Design the column of a toy robot, from its car to its neck. Datum: floor level on the column's axis, x across, y to the rear.

Below, the car's deck runs from z = 4.0 to 5.5. Its opening is 5.0 mm wide from y = -2.15 to 0.95, then 2.8 mm wide back to 2.9. A sill continues this opening up to z = 7.9, with its front at y = -3.0, and cheeks 5.0 mm apart rise to z = 12.2. A child pushes the column in from above, and it must stay while the head is tugged.

Two arms turn on it, their spring collars stacked either side of z = 29.2. Each is 3.18 mm high, 9.4 mm outside and 6.2 mm in the bore, and goes on sideways.

At z = 38.1 the head's 4.3 mm pin enters along x from the +x side. Its latch opens out 4 mm past x = 0. A lug on it, 1.6 mm wide and 2 mm long, reaches 3.5 mm from the pin's axis and points down; the column must stop it at 20 degrees each way. The head's own half of the neck, a 7.1 mm barrel about the same axis, takes up x = 0 to 5.1. 100,000 a year, salt splashes.

A tug on the head levers at the foot, so a spring there would work loose. I give the foot two members. A rigid tenon, 4.9 x 3.05 mm, goes through the deck to z = 2.4 and takes the leverage. Behind it, a 1.15 mm prong with a 0.4 mm barb catches under the deck. A 0.9 mm slit gives it room to bend.

The arms ride on a 6.4 mm post, so their 6.2 mm collars stay sprung and rub. Flanges of 9.8 mm, 6.7 mm apart at the rim, keep both in place.

The neck is half a barrel with a 4.4 mm bore. It widens 4 mm in, where the pin latches, and a keyway stops the lug at 20 degrees.

ABS suits the prong and the salt. The piece is injection moulded, parted on its middle plane. Pockets from both sides leave a 1.2 mm web in the leg and core the post behind each collar. The leg's walls, pockets and slit run along the mould's draw, and so do the neck's stem, keyway and bore. Straight, they would drag on the steel, so they have 0.5 degrees, at most 0.02 mm a side over the leg's 2.45 mm and 0.035 mm over the bore's 4 mm. Tenon, prong and slit keep their sizes on the middle plane. Bore and keyway keep their size at the inner end and widen toward x = 0.

CAD program (CadQuery, mm):

```python
"""Upright."""

import cadquery as cq
from math import cos, hypot, radians, sin, tan

DRAFT = 1  # degrees, on the barrels and the post's pockets; the flanges have twice as much, the leg and the neck's stem, keyway and bore half
SEAM = 0.3  # radius of broken edges
DECK_Z = 5.5
DECK_T = 1.5
DECK_UNDER = DECK_Z - DECK_T
SILL_Z = 7.9
LEG_W, LEG_L, LEG_PLAY = 4.9, 5.9, 0.05
WINDOW_L, WINDOW_Z, WINDOW_H, FORK_Z, WEB = 3.6, 15.4, 2.8, 12.7, 1.2
FORK_H = 1.5  # the lower window ends behind the cheeks
TENON_FRONT, TENON_REAR, TENON_Z, TENON_WALL = -2.15, 0.9, 2.4, 1.0  # the rigid foot that passes through the deck
PRONG_T, PRONG_Z = 1.15, 10.3  # the spring prong behind it
TANG_W, TANG_L, TANG_BARB = 2.6, 1.4, 0.4  # the prong's tip catches under the deck
WAIST_Z, NECK_Z = 20.1, 38.1
KNUCKLE_D, KNUCKLE_L, KNUCKLE_LIP, KNUCKLE_NOTCH = 7.1, 4.1, 1.0, 3.0
RECESS_D, RECESS_X, CORE_D = 5.3, 3.5, 3.3
STALK_D = 4.6
SHOULDER_Z, COLLAR_PITCH, FLANGE_D, FLANGE_T = 29.2, 3.3, 9.8, 1.3
POST_D = 6.4
POST_POCKET, POST_POCKET_X = (3.2, 2.2), 1.4
STEM_T, STEM_L, STEM_CORNER = 3, 5.4, 1.8
BORE_D = 4.4
PIN_L = 4
NECK_LUG_R = 3.5
LUG_W = 1.6
LUG_L = 2
NECK_TILT = 20
COLLAR_GAP = 0.06


def drawn(points, wide, taper=DRAFT / 2):
    """A convex polygon on the mould's middle plane, drawn out to both sides, that narrows outward by the taper."""
    return cq.Workplane("YZ").polyline(points).close().extrude(wide / 2, taper=taper).mirror("YZ", union=True)


def bar(plane, points, start, end):
    """A polygon on the plane, drawn out along its normal from start to end."""
    return cq.Workplane(plane).workplane(offset=start).polyline(points).close().extrude(end - start)


def mirrored(half):
    """The closed outline of which half gives the right side."""
    return [*half, *[(-u, v) for u, v in reversed(half)]]


def rounded(length, height, r):
    """A rectangle with round corners."""
    return cq.Sketch().rect(length, height).vertices().fillet(r)


def keyway(plane, lug_r, swing):
    """The room in which a stop lug swings to each side of the plane's x axis. It fits the lug at its inner end and widens toward the plane, for draft."""
    half, depth = radians(swing), LUG_L + 0.15
    sections = []
    for at in (0, depth):
        grow = (depth - at) * tan(radians(DRAFT / 2))
        r, wide = lug_r + 0.15 + grow, LUG_W / 2 + grow
        ends = [(r * cos(half) - wide * sin(half), s * (r * sin(half) + wide * cos(half))) for s in (-1, 1)]
        section = (
            cq.Workplane(plane)
            .workplane(offset=at)
            .moveTo(*ends[0])
            .lineTo(0, -wide / cos(half))
            .lineTo(0, wide / cos(half))
            .lineTo(*ends[1])
            .threePointArc((hypot(*ends[1]), 0), ends[0])
            .close()
        )
        sections.append(section.val())
    return cq.Workplane(obj=cq.Solid.makeLoft(sections))


def knuckle(z, side, bore, floor, seam=0, step=RECESS_X):
    """Half a barrel along x with two arched lips and a stepped hole at its outer end."""
    r, end = KNUCKLE_D / 2, KNUCKLE_L + KNUCKLE_LIP
    slope = tan(radians(DRAFT))
    outside = [(step, bore / 2), (step, RECESS_D / 2 - 0.08), (end, RECESS_D / 2), (end, r - end * slope), (0, r)]
    inside = [(0, 0), (floor, 0), (floor, bore / 2 - step * slope)] if floor else [(0, bore / 2)]
    section = cq.Sketch().polygon([*inside, *outside, inside[0]]).vertices(">X").fillet(SEAM).reset()
    if seam:
        section = section.vertices(">Y").fillet(seam).reset()
    notch = mirrored([(KNUCKLE_NOTCH / 2 - SEAM, KNUCKLE_L), (KNUCKLE_NOTCH / 2, KNUCKLE_L + SEAM), (KNUCKLE_NOTCH / 2 + 0.1, end + 0.1)])
    return (
        cq.Workplane("XY")
        .placeSketch(section)
        .revolve(360, (0, 0, 0), (1, 0, 0))
        .cut(bar("ZX", notch, -r, r))
        .rotate((0, 0, 0), (0, 0, 1), 90 - 90 * side)
        .translate((0, 0, z))
    )


def disc(z, d, thick):
    """A flange with round edges. Its faces are faint cones, for draft."""
    rise = d / 2 * tan(radians(2 * DRAFT))
    outline = [(0, z - rise), (d / 2, z), (d / 2, z + thick), (0, z + thick + rise), (0, z - rise)]
    section = cq.Sketch().polygon(outline).vertices(">X").fillet(SEAM + 0.1).reset()
    return cq.Workplane("XZ").placeSketch(section).revolve(360, (0, 0, 0), (0, 1, 0))


def stem(side, z0, z1):
    """The D-shaped stem of half a knuckle, flat toward the other half. It narrows away from the flat, for draft."""
    root = STEM_L / 2
    tip = root - STEM_T * tan(radians(DRAFT / 2))
    return (
        bar("XY", [(0, -root), (side * STEM_T, -tip), (side * STEM_T, tip), (0, root)], z0, z1)
        .edges("|Z")
        .filter(lambda e: abs(e.Center().x) > STEM_T / 2)
        .fillet(STEM_CORNER)
    )


def post_pocket(side):
    """The coring of the post behind that side's collar."""
    plane = cq.Plane(
        origin=(side * FLANGE_D / 2, 0, SHOULDER_Z + side * COLLAR_PITCH / 2), xDir=(0, 1, 0), normal=(-side, 0, 0)
    )
    return cq.Workplane(plane).placeSketch(rounded(*POST_POCKET, 0.5)).extrude(FLANGE_D / 2 + POST_POCKET_X, taper=DRAFT)


def neck_plane(z):
    """The seam of the neck's two halves: the pin points to -x, and its lug down."""
    return cq.Plane(origin=(0, 0, z), xDir=(0, 0, -1), normal=(-1, 0, 0))


def make_upright():
    low, high = (SHOULDER_Z + s * (COLLAR_PITCH + COLLAR_GAP) for s in (-1, 1))
    # Leg: a rigid tenon fills the socket and takes the head's leverage; the prong behind it only keeps it in
    edge, inner, catch = LEG_L / 2, LEG_L / 2 - PRONG_T, DECK_UNDER - LEG_PLAY
    top, sill, lead = WAIST_Z - CORE_D / 2 - 0.2, SILL_Z + 2 * LEG_PLAY, 2 * SEAM
    part = (
        drawn([(-edge, DECK_Z), (edge, DECK_Z), (edge, top), (-edge, top)], LEG_W)
        .edges()
        .filter(lambda e: abs(e.Center().x) > LEG_W / 2 - 0.1 and abs(e.Center().y) > edge / 2)
        .fillet(SEAM)
    )
    # The room over the sill widens outward
    part = part.cut(drawn([(TENON_REAR, TENON_Z), (LEG_L, TENON_Z), (LEG_L, sill), (TENON_REAR, sill)], 2 * LEG_W, -DRAFT / 2))
    tip = [(TENON_FRONT + lead, TENON_Z), (TENON_REAR - lead, TENON_Z), (TENON_REAR, TENON_Z + lead)]
    tenon = drawn([*tip, (TENON_REAR, DECK_Z + SEAM), (TENON_FRONT, DECK_Z + SEAM), (TENON_FRONT, TENON_Z + lead)], LEG_W)
    sides = mirrored([(LEG_W / 2 + 0.5, DECK_Z + 1), (LEG_W / 2 + 0.5, TENON_Z + 1), (LEG_W / 2 - 1, TENON_Z - 0.5)])
    part = part.union(tenon.intersect(bar("XZ", sides, -LEG_L, LEG_L)))
    slot = (
        cq.Workplane("YZ", origin=(0, (TENON_REAR + inner) / 2, 0))
        .placeSketch(rounded(inner - TENON_REAR, 2 * PRONG_Z, SEAM + 0.1))
        .extrude(LEG_W, taper=-DRAFT / 2)
        .mirror("YZ", union=True)
    )
    part = part.cut(slot)
    shank = [(inner, catch - 0.4), (edge, catch - 0.4), (edge, SILL_Z + SEAM), (inner, SILL_Z + SEAM)]
    barb = [(inner, catch - TANG_L), (edge - 0.2, catch - TANG_L), (edge + TANG_BARB, catch - 0.4), (edge + TANG_BARB, catch), (inner, catch)]
    for outline in (shank, barb):
        part = part.union(drawn(outline, TANG_W))
    # The lower window reaches down into the tenon's root
    front, rear, foot = -WINDOW_L / 2, TENON_REAR - TENON_WALL, DECK_Z + TENON_WALL
    fork = [
        (front, foot),
        (rear, foot),
        (rear, FORK_Z - FORK_H),
        (WINDOW_L / 2, FORK_Z - FORK_H),
        (WINDOW_L / 2, FORK_Z),
        (front, FORK_Z),
        (front, foot),
    ]
    lower = cq.Sketch().polygon(fork).vertices("<X or >X or <Y").fillet(2 * SEAM).reset()
    upper = rounded(WINDOW_L, WINDOW_H, SEAM)
    for sketch, z in ((upper, WINDOW_Z), (lower, 0)):
        window = cq.Workplane("YZ", origin=(WEB / 2, 0, z)).placeSketch(sketch).extrude(LEG_W, taper=-DRAFT / 2)
        part = part.cut(window).cut(window.mirror("YZ"))
    # Waist, flanged post and the neck's half on the -x side
    for s in (-1, 1):
        part = part.union(knuckle(WAIST_Z, s, CORE_D, WEB / 2))
    stalk_z = WAIST_Z + CORE_D / 2 + 0.3
    stalk = cq.Solid.makeCone(STALK_D / 2 - SEAM, STALK_D / 2 + SEAM, low - FLANGE_T / 2 - stalk_z, cq.Vector(0, 0, stalk_z))
    part = part.union(cq.Workplane(obj=stalk))
    part = part.union(disc(low - FLANGE_T, FLANGE_D, FLANGE_T))
    part = part.union(disc(high, FLANGE_D, FLANGE_T))
    post_l = 2 * COLLAR_PITCH + FLANGE_T
    part = part.union(cq.Workplane("XY", origin=(0, 0, SHOULDER_Z - post_l / 2)).circle(POST_D / 2).extrude(post_l))
    for s in (-1, 1):
        part = part.cut(post_pocket(s))
    part = part.union(stem(-1, high + FLANGE_T / 2, NECK_Z - CORE_D / 2 - 0.05))
    part = part.union(knuckle(NECK_Z, -1, BORE_D, 0, SEAM, PIN_L))
    part = part.cut(keyway(neck_plane(NECK_Z), NECK_LUG_R, NECK_TILT))
    # The bore widens from the latch toward the middle plane, for draft
    bore = cq.Solid.makeCone(
        BORE_D / 2,
        BORE_D / 2 + KNUCKLE_L * tan(radians(DRAFT / 2)),
        KNUCKLE_L,
        cq.Vector(-KNUCKLE_L, 0, NECK_Z),
        cq.Vector(1, 0, 0),
    )
    countersink = cq.Solid.makeCone(BORE_D / 2 + SEAM, BORE_D / 2, SEAM, cq.Vector(0, 0, NECK_Z), cq.Vector(-1, 0, 0))
    return part.cut(cq.Workplane(obj=bore)).cut(cq.Workplane(obj=countersink))


result = make_upright()
```
